This cover closes the back of a powered prosthetic knee's calf and comes off for every alignment. Heights are from the knee axis.

- It fills a window in the calf shell, 74 mm wide, with its lower edge 198 mm down and corners of 6 mm, and continues the shell's surface. A collar borders the window's top, about 3 mm above the axis, but is open at the back over the middle 54 mm.
- M3 threads lie in two frame rails, 29 mm either side of centre and 30 mm behind an axis that starts at the knee axis and leans 8° forward on its way down, at 52, 162 and 180 mm down it. At 162 a tab 4 mm thick lies on the rail, at 180 two such tabs.
- At 120° of bend the socket adapter, 50 mm across, crosses the cover's upper edge down to about 20 mm below the axis, before up to 7° of alignment tilt.
- Rain enters there. A circuit board 66 mm wide and 60 mm tall stands inside, 35 mm behind the leaning axis, its top edge 58 mm down it.
- Handling and knocks only; −10 to 40 °C.
- 100 a year, without moulds.

With no moulds allowed and deep bosses on a curved wall, sintered PA12 suits; it is painted to match. The skin is 2 mm thick and stands 0.3 mm clear of the window all round.

Six bosses of 9.5 mm reach from the skin to the rails. Each has a 6.4 mm well, so the screw heads lie deep inside and a key reaches them from behind. The upper two bosses stand on the rails themselves. The other four stop short by one or two tab thicknesses, so the same screws clamp the neighbours' tabs.

The upper edge has a notch 54 mm wide that goes 31 mm below the axis. That leaves about 10 mm under the adapter for its tilt.

The notch also lets rain in. A ledge 2 mm thick and 72 mm wide therefore runs inward just under the notch, 28 mm down the leaning axis, above the board's top edge and wider than it.

The ledge doesn't keep the whole board dry. It has to end just behind the rails, and the board leans forward beneath it, so with the shin upright the board's foot lies about 8 mm ahead of the ledge's inner edge. Water that runs down ahead of the ledge can reach the board's front. The board's designer is therefore asked for a silicone coat about 0.1 mm thick on both faces, and for sealant round the plugs once they are in. Without both, the knee isn't fit for rain. The cover leaves room for the coat: its nearest bosses end 1.25 mm above the board's top edge.

The part in FreeCAD (millimetres):

```python
"""Rear cover. The origin is at floor level: the knee axis runs along x at y = 28, z = 490, and y points to the rear."""

import math
import FreeCAD as App
import Part
from FreeCAD import Vector

KNEE_Y, KNEE_Z = 28, 490
LEAN = 8  # of the actuator, which runs forward on its way down from the knee axis
SLIDE_OFFSET = 6  # the rails are measured from a line this far behind the leaning axis: 24 + 6 = 30
LEG = [
    (160, 28, -35, 37, 1, 1.9, 2.2),
    (190, 28, -33, 37, 1, 1.8, 2.2),
    (220, 31, -34, 43, 5, 1.9, 2.2),
    (250, 38, -36, 55, 7, 2.0, 2.2),
    (278, 43, -37, 67, 11, 2.0, 2.2),
    (322, 52, -41, 78, 17, 1.9, 2.3),
    (357, 56, -44, 80, 19, 1.8, 2.3),
    (392, 57, -47, 74, 20, 1.8, 2.4),
    (427, 54, -48, 68, 20, 1.8, 2.6),
    (460, 49, -45, 67, 21, 1.9, 2.7),
    (478, 46, -40, 66, 22, 2.0, 2.8),
    (493, 44, -33, 66, 22, 2.2, 2.8),
    (504, 37, -26, 60, 19, 2.4, 2.6),
    (514, 29, -17, 44, 12, 2.8, 2.4),
]
RIDGE, RIDGE_ANGLE = 1.6, 30  # the crest down the front of the shin: its height, and where it runs out
WALL = 2
GAP = 0.3  # between printed pieces
COLLAR_SIDE = [(-50, 455), (-31, 474), (-17, 484), (5, 491), (35, 493), (80, 492)]  # y, z
OPENING_HALF = 27.2
HATCH_HALF, HATCH_Z, HATCH_R = 37, 292, 6  # rear cover
NOTCH_Z, NOTCH_R = 459, 18  # the socket adapter lies here at full flexion
ROOF_Z = -28  # along the actuator: top of the ledge that catches the notch's rain above the circuit board
COVER_SCREW_Z = [-52, -162, -180]  # along the actuator; the lower two hold the calf shell too, and the lowest the shin cover
BOSS_D, BOSS_BORE, BOSS_FLOOR, TAB_T = 9.5, 6.4, 2, 4
FRAME_IN = 24
FRAME_OUT = 34
FRAME_REAR = 24
CLEAR = {3: 3.4, 4: 4.5, 5: 5.5, 6: 6.6}
SIDES = (1, -1)
FAR = 600


def sin(degrees):
    return math.sin(math.radians(degrees))


def cos(degrees):
    return math.cos(math.radians(degrees))


RAIL_X = (FRAME_IN + FRAME_OUT) / 2
KNEE = App.Placement(Vector(0, KNEE_Y, KNEE_Z), App.Rotation(Vector(1, 0, 0), -LEAN))
DRIVE = KNEE * App.Placement(Vector(0, SLIDE_OFFSET, 0), App.Rotation())
REARWARD = App.Rotation(Vector(1, 0, 0), -90)


def row_at(rows, z, wall=0):
    """The row at height z, on curves that pass through the given rows without overshoot, moved in by wall."""
    rates = [[(v - u) / (b[0] - a[0]) for u, v in zip(a, b)] for a, b in zip(rows, rows[1:])]
    slopes = [rates[0], *([2 * p * q / (p + q) if p * q > 0 else 0 for p, q in zip(a, b)] for a, b in zip(rates, rates[1:])), rates[-1]]
    k = max(i for i in range(len(rates)) if i == 0 or rows[i][0] <= z)
    step = rows[k + 1][0] - rows[k][0]
    t = (z - rows[k][0]) / step
    ends = list(zip(rows[k], rows[k + 1], slopes[k], slopes[k + 1]))
    row = [a + (b - a) * t * t * (3 - 2 * t) + step * t * (1 - t) * ((1 - t) * p - t * q) for a, b, p, q in ends]
    for column, inward in ((1, -1), (2, 1), (3, -1)):
        a, b, p, q = ends[column]
        slope = 6 * t * (1 - t) * (b - a) / step + (1 - t) * (1 - 3 * t) * p + t * (3 * t - 2) * q
        row[column] += inward * wall * math.hypot(1, slope)
    return row


def section_at(rows, z, wall=0, ridge=0):
    """A level section: two half superellipses that meet at the widest line, with a ridge in front."""
    _, half, front, rear, widest, full_front, full_rear = row_at(rows, z, wall)
    angles, points = sorted([*range(0, 360, 15), *(174, 186) * bool(ridge)]), []
    for angle in angles:
        depth, power = (rear - widest, full_rear) if cos(angle) > 0 else (widest - front, full_front)
        reach = (abs(sin(angle)) ** power + abs(cos(angle)) ** power) ** (-1 / power)
        crest = ridge * max(0, 1 - abs(angle - 180) / RIDGE_ANGLE) ** 3
        points.append(Vector(-half * reach * sin(angle), widest + depth * reach * cos(angle) - crest, z))
    curve = Part.BSplineCurve()
    curve.interpolate(Points=points, PeriodicFlag=True, Parameters=[angle / 15 for angle in (*angles, 360)])
    return Part.Wire([curve.toShape()])


def lofted(rows, wall, ridge=0):
    """The body through the rows; its sections lie closer toward both ends."""
    low, high = rows[0][0] - wall / 4, rows[-1][0] + wall / 4  # a room runs out past both ends
    sections = [section_at(rows, low + (high - low) * (1 - cos(angle)) / 2, wall, ridge) for angle in range(0, 181, 6)]
    return Part.makeLoft(sections, True, False, False, 8)


def leg(wall=0):
    return lofted(LEG, wall, RIDGE)


def above(curve, lift=0, limit=FAR):
    """All that lies above a curve in the side view."""
    points = [Vector(-FAR / 4, y, z + lift) for y, z in curve]
    first, last = points[0], points[-1]
    spline = Part.BSplineCurve()
    spline.interpolate(Points=points)
    rest = Part.makePolygon([last, Vector(last.x, last.y, limit), Vector(first.x, first.y, limit), first])
    profile = Part.Face(Part.Wire([spline.toShape(), *rest.Edges]))
    return profile.extrude(Vector(FAR / 2, 0, 0))


def rear_window(half, low, radius):
    """A window in the back of the leg, open at the top."""
    zone = Part.makeBox(2 * half, FAR / 4, FAR, Vector(-half, KNEE_Y, low))
    corners = [e for e in zone.Edges if abs(e.CenterOfMass.x) > half - 1 and e.CenterOfMass.z < low + 1]
    return zone.makeFillet(radius, corners)


def cover_screw_seats():
    """Where the heads of the rear cover's screws bear."""
    return [
        DRIVE * App.Placement(Vector(side * RAIL_X, FRAME_REAR + tabs * TAB_T + BOSS_FLOOR, z), REARWARD)
        for z, tabs in zip(COVER_SCREW_Z, (1, 1, 2))
        for side in SIDES
    ]


seats = cover_screw_seats()
bosses = []
for k, seat in enumerate(seats):  # the top pair stands on the side frames, the others on the shell's tabs and the shin cover's arms
    boss = Part.makeCylinder(BOSS_D / 2, 50, Vector(0, 0, -BOSS_FLOOR - TAB_T * (k < 2)))
    bosses.append(boss.transformed(seat.toMatrix()))
# roof over the driver board
roof = Part.makeBox(2 * (HATCH_HALF - 1), 30, WALL, Vector(-(HATCH_HALF - 1), FRAME_REAR + GAP, ROOF_Z - WALL))
bosses.append(roof.transformed(DRIVE.toMatrix()))
mid_wall = leg(WALL / 2)
bosses = [boss.common(mid_wall) for boss in bosses]

cover = leg().cut(leg(WALL))
cover = cover.common(rear_window(HATCH_HALF - GAP, HATCH_Z + GAP, HATCH_R))
cover = cover.cut(above(COLLAR_SIDE, -GAP))
cover = cover.fuse(bosses)
cover = cover.cut(rear_window(OPENING_HALF, NOTCH_Z, NOTCH_R))
cover = cover.cut([Part.makeCylinder(CLEAR[3] / 2 + 0.1, 12, Vector(0, 0, -6)).transformed(seat.toMatrix()) for seat in seats])
cover = cover.cut([Part.makeCylinder(BOSS_BORE / 2, 50).transformed(seat.toMatrix()) for seat in seats])

result = cover
Part.show(result)
```
